- Runs back from the left heel wheel of a toy boxer, closes the wheel's axle and carries one side of a small roller. It should look like a sprung damper.
- Datum: the foot's middle plane, the floor, and y to the rear from a line 9.5 mm ahead of the wheel's axis.
- Shin pegs point inboard from faces 3.7 mm inboard: 3.07 mm diameter at y 9.5, height 10.4; 2.47 mm at y 11.5, height 23.6. Both are 2.8 mm long.
- The wheel, 20.8 mm across, turns about the first peg's axis; its inner face is 3.3 mm inboard.
- A mating fork meets the strut 2.5 mm inboard, with 2.47 mm pegs, 4.8 mm long, at y 31, height 8.9 and y 38.5, height 6.
- Roller: 7 mm diameter, 2.4 mm wide, centred 2.5 mm inboard at y 45, height 3.5; its 2 mm axle spans 9 mm.
- Load: the whole boxer on one heel, about 1.2 N.
- 60,000 a year.

Two pegs fix the strut to the shin: one closes the axle and the other stops the strut from turning about it. The hub's face leaves the wheel 0.4 mm.

Two bars joined by a thin web run back to the roller. At the hub, 1.2 N × 30 mm bends them to less than 2 MPa, so ABS is ample. The damper is only for looks, so it is moulded solid, as six rings on a 3 mm core. That saves a spring and ties the upper peg to the tail of the strut.

At the rear the piece is half of a housing. A recess of 7.8 mm takes the roller with 0.2 mm beside it, and a 2.2 mm hole takes its axle. The fork closes the other side, so the roller needs no pin. All sockets and the recess open outboard, and the rings lie across the parting plane, so a straight pull releases everything.

The part in build123d (millimetres):

```python
"""Left heel strut."""

import math
from functools import cache
from build123d import *

DRAFT = 1
LAND = 2.9  # longest straight wall without draft
PLAY = 0.2  # on the diameter of a pivot, and beside it
LEAD = 0.3  # lead-in chamfer
PEG = 2.4
PIN = 3
SIDE = Plane.YZ
X = Vector(1, 0, 0)
SLOPE = math.tan(math.radians(DRAFT))


def polar(centre, radius, angle):
    return centre[0] + radius * math.cos(math.radians(angle)), centre[1] + radius * math.sin(math.radians(angle))


def bearing(a, b):
    return math.degrees(math.atan2(b[1] - a[1], b[0] - a[0]))


def link(a, b, width, far_width=None):
    """A sketch with round ends about a and b."""
    near, far, way = width / 2, (far_width or width) / 2, bearing(a, b)
    turn = 90 - math.degrees(math.asin((near - far) / math.dist(a, b)))
    ends = [polar(a, near, way + turn), polar(a, near, way + 180), polar(a, near, way - turn), polar(b, far, way - turn), polar(b, far, way), polar(b, far, way + turn)]
    return Face(Wire([Edge.make_three_point_arc(*ends[:3]), Edge.make_line(*ends[2:4]), Edge.make_three_point_arc(*ends[3:]), Edge.make_line(ends[5], ends[0])]))


def tapered(sketch, start, end, draft=DRAFT, edge=0, blend=0):
    """An extrusion that narrows from start to end, where its rim is chamfered by edge or rounded by blend."""
    solid = Solid.extrude(Pos(0, 0, start) * sketch, (0, 0, end - start))
    walls = [f for f in solid.faces() if abs(f.normal_at().Z) < 0.5]
    solid = solid.draft(walls, Plane((0, 0, start), z_dir=(0, 0, end - start)), draft)
    rim = solid.faces().sort_by(Axis.Z)[-1 if end > start else 0].edges()
    return solid.chamfer(edge, None, rim) if edge else solid.fillet(blend, rim) if blend else solid


def pad(plane, sketch, low, high, edge=0, blend=0):
    """A drafted extrusion from low to high, widest where it is nearest to the parting plane."""
    waist = min(max(low, 0), high)
    halves = [tapered(sketch, waist, end, edge=edge, blend=blend) for end in (low, high) if end != waist]
    return plane.location * (halves[0].fuse(halves[1]) if halves[1:] else halves[0])


def pocket(plane, sketch, mouth, floor, blend=0):
    return plane.location * tapered(sketch, mouth, floor, blend=blend)


def turned(at, way, *profile):
    """A revolve about the line from at along way; the profile lists (distance along it, diameter)."""
    points = [(0, 0, profile[0][0]), *[(d / 2, 0, t) for t, d in profile if d], (0, 0, profile[-1][0])]
    return Plane(at, z_dir=way).location * Solid.revolve(Face(Wire.make_polygon(points)), 360, Axis.Z)


def lying(at, way, *steps):
    """A stepped round that lies in the parting plane; steps are (from, to, diameter), and each shoulder is coned for draft."""
    sizes, profile = [0, *[d for _, _, d in steps], 0], []
    for k, (start, end, d) in enumerate(steps):
        profile += [(start + max(d - sizes[k], 0) * SLOPE, d), (end - max(d - sizes[k + 2], 0) * SLOPE, d)]
    return turned(at, way, (steps[0][0], 0), *profile, (steps[-1][1], 0))


def ram(plane, a, b, *steps):
    """A stepped round bar from a toward b in the parting plane."""
    return lying(plane.from_local_coords(a), plane.from_local_coords(b) - plane.from_local_coords(a), *steps)


def boss(plane, at, d, low, high, edge=LEAD):
    """A drafted round boss, widest where it is nearest to the parting plane."""
    waist = min(max(low, 0), high)
    tip = lambda end, way: [(end - way * edge, d - 2 * SLOPE * abs(end - way * edge - waist)), (end, d - 2 * SLOPE * abs(end - waist) - 2 * edge)][not edge :] if end != waist else []
    return turned(plane.from_local_coords(at), plane.z_dir, *tip(low, -1)[::-1], (waist, d), *tip(high, 1))


def bore(plane, at, d, mouth, floor):
    """A drafted blind hole."""
    return turned(plane.from_local_coords(at), plane.z_dir, (mouth, d), (floor, d - 2 * SLOPE * abs(floor - mouth)))


def hole(plane, at, d, low, high):
    """A through hole: a straight land next to the parting plane, drafted beyond it, and a lead-in at each mouth."""
    waist = min(max(low, 0), high)

    def mouth(end, way):
        beyond = way * (end - waist) - LEAD - LAND
        wide = d + 3 * SLOPE * max(beyond, 0)
        return [(waist + way * LAND, d)] * (beyond > 0.05) + [(end - way * LEAD, wide), (end, wide + 2 * LEAD)] if end != waist else [(end, d)]

    return turned(plane.from_local_coords(at), plane.z_dir, *mouth(low, -1)[::-1], *mouth(high, 1))


def socket(at, way, d=PEG, depth=LAND + 0.1):
    """The hole that takes a peg: a hexagon, whose flats give to it without splitting the boss. Deeper than its land it is drafted."""
    cored = [(LAND, d)] * (depth > LAND + 0.4)
    profile = (-0.05, d + LEAD), (0.7 * LEAD, d), *cored, (depth, d - 3 * SLOPE * (depth - LAND) * len(cored))
    hexagons = [Wire.make_polygon([(*polar((0, 0), flats / math.sqrt(3), 60 * k), t) for k in range(6)]) for t, flats in profile]
    return Plane(at, z_dir=way).location * Solid.make_loft(hexagons, ruled=True)


def cut(*tools):
    add(list(tools), mode=Mode.SUBTRACT)


AXLE = (9.5, 10.4)
ROLLER = 7
ROLLER_WIDTH = 2.4
ROLLER_AXLE = 2
HEEL_ROLLER = (45, ROLLER / 2)
HEEL_ROLLER_X = -2.5
COIL_FRONT, COIL_REAR, STRUT_X = (11.5, 23.6), (30, 15.5), -7
STRUT_FACE = -3.7  # the strut's hub closes the wheel's axle here
SLEEVE = (31, 8.9), (38.5, 6)  # pegs between strut and fork


@cache
def make_heel_strut_left():
    plane, face, seam = SIDE.offset(STRUT_X), STRUT_FACE - STRUT_X, HEEL_ROLLER_X - STRUT_X
    coil = math.dist(COIL_FRONT, COIL_REAR)
    with BuildPart() as strut:
        add([boss(plane, AXLE, 11, -3.6, face, 0.7), boss(plane, AXLE, 7.4, -4.6, -1, 0.5)])
        add([pad(plane, link(a, b, w), -t, t) for a, b, w, t in (((13, 12.6), (29, 10.6), 1.8, 2), ((13, 8.4), (29, 7.8), 1.8, 2), ((13, 10.5), (29, 9.2), 3.4, 0.7), ((10, 14), COIL_FRONT, 2.6, 1.3), ((30.5, 10.5), COIL_REAR, 2.6, 1.3))])
        add([boss(plane, COIL_FRONT, 5.6, -2, face), boss(plane, COIL_REAR, 5, -2, 2)])
        # the coil is moulded solid, as rings on a core
        add([ram(plane, COIL_FRONT, COIL_REAR, (1.5, coil - 1.5, 3)), *[ram(plane, COIL_FRONT, COIL_REAR, (t, t + 1.2, 6.2)) for t in (3.6 + 2.35 * k for k in range(6))]])
        add([pad(plane, link(*SLEEVE, 6.8, 6.4), -2, seam, edge=0.8), pad(plane, link(SLEEVE[1], HEEL_ROLLER, 6, 5.4), -1.6, seam - ROLLER_WIDTH / 2 - PLAY)])
        cut(bore(plane, HEEL_ROLLER, ROLLER + 0.8, seam + 0.1, seam - ROLLER_WIDTH / 2 - PLAY), hole(plane, HEEL_ROLLER, ROLLER_AXLE + PLAY, -1.6, seam - ROLLER_WIDTH / 2 - PLAY))
        cut(*[socket((HEEL_ROLLER_X, *at), -X, depth=5) for at in SLEEVE], pocket(plane, link((33.9, 7.8), (35.6, 7.1), 1.8), seam + 0.1, -0.4))
        cut(socket((STRUT_FACE, *AXLE), -X, PIN, 5.2), socket((STRUT_FACE, *COIL_FRONT), -X, depth=5.4), hole(plane, COIL_REAR, 1.8, -2, 2), bore(plane, AXLE, 3, -4.7, -3.6))
    return strut.part


result = make_heel_strut_left()
```
